Under each arm of a quadcopter, three motor wires cross open air just above a spinning propeller. They need a guard that keeps them flat against the arm. Four per aircraft, 8,000 a year.

- The wires are 1.3 mm in diameter and lie side by side at 1.4 mm pitch.
- The arm's underside is flat. Along it, the guard may lie anywhere from 21 mm (the body's wall) to 54 mm (the motor) from the aircraft's centre.
- The arm is 7 mm wide at its narrowest. Under each rear arm, 37 mm from the aircraft's centre, a screw head 3.8 mm across leaves 5.6 mm free between itself and the arm's outer edge, the one towards the aircraft's side.
- It must not hang more than 4 mm below the arm.
- No holes may be made in the arm.
- The wires are threaded before their ends are soldered.
- Air at up to 45 °C, with fast flow past the arm.

With no holes allowed, the guard has to be stuck on, so it needs a broad flat back. A closed flat tube gives one: 5.4 mm wide and 24 mm long, it offers 130 mm² for adhesive tape. An open channel would offer only its two edges.

Three wires at 1.4 mm pitch measure 4.1 x 1.3 mm. The bore is 4.4 x 1.6 mm, so they thread through with 0.3 mm to spare each way. Walls of 0.5 mm bring the outside height to 2.6 mm. The width of 5.4 mm passes the rear arms' screw heads with 0.2 mm to spare, if the guard lies along the arm's outer edge; on the arm's middle line it would strike them.

The section is the same from end to end, so it needs no mould of its own: polycarbonate flat tube is sawn to length. This size isn't stocked, so the tube is extruded to order through a simple die of its own. The sawn ends are deburred, or they would cut into the wires' soft insulation. 24 mm leaves room at both ends for the wires to bend towards the motor and into the body.

The model, in FreeCAD:

```python
"""Wire guard. A flat sleeve: the wires are threaded through it, and its whole back is taped to the arm.

x runs outward along the arm from the guard's inner end, not from the aircraft's centre; z = 0 is the guard's back, against the arm's underside.
"""

import FreeCAD as App
import Part
from FreeCAD import Vector

GUARD_L = 24
GUARD_W = 5.4
GUARD_H = 2.6
GUARD_T = 0.5

guard = Part.makeBox(GUARD_L, GUARD_W, GUARD_H, Vector(0, -GUARD_W / 2, -GUARD_H))
guard_bore = Part.makeBox(
    GUARD_L,
    GUARD_W - 2 * GUARD_T,
    GUARD_H - 2 * GUARD_T,
    Vector(0, GUARD_T - GUARD_W / 2, GUARD_T - GUARD_H),
)

result = guard.cut(guard_bore)
Part.show(result)
```
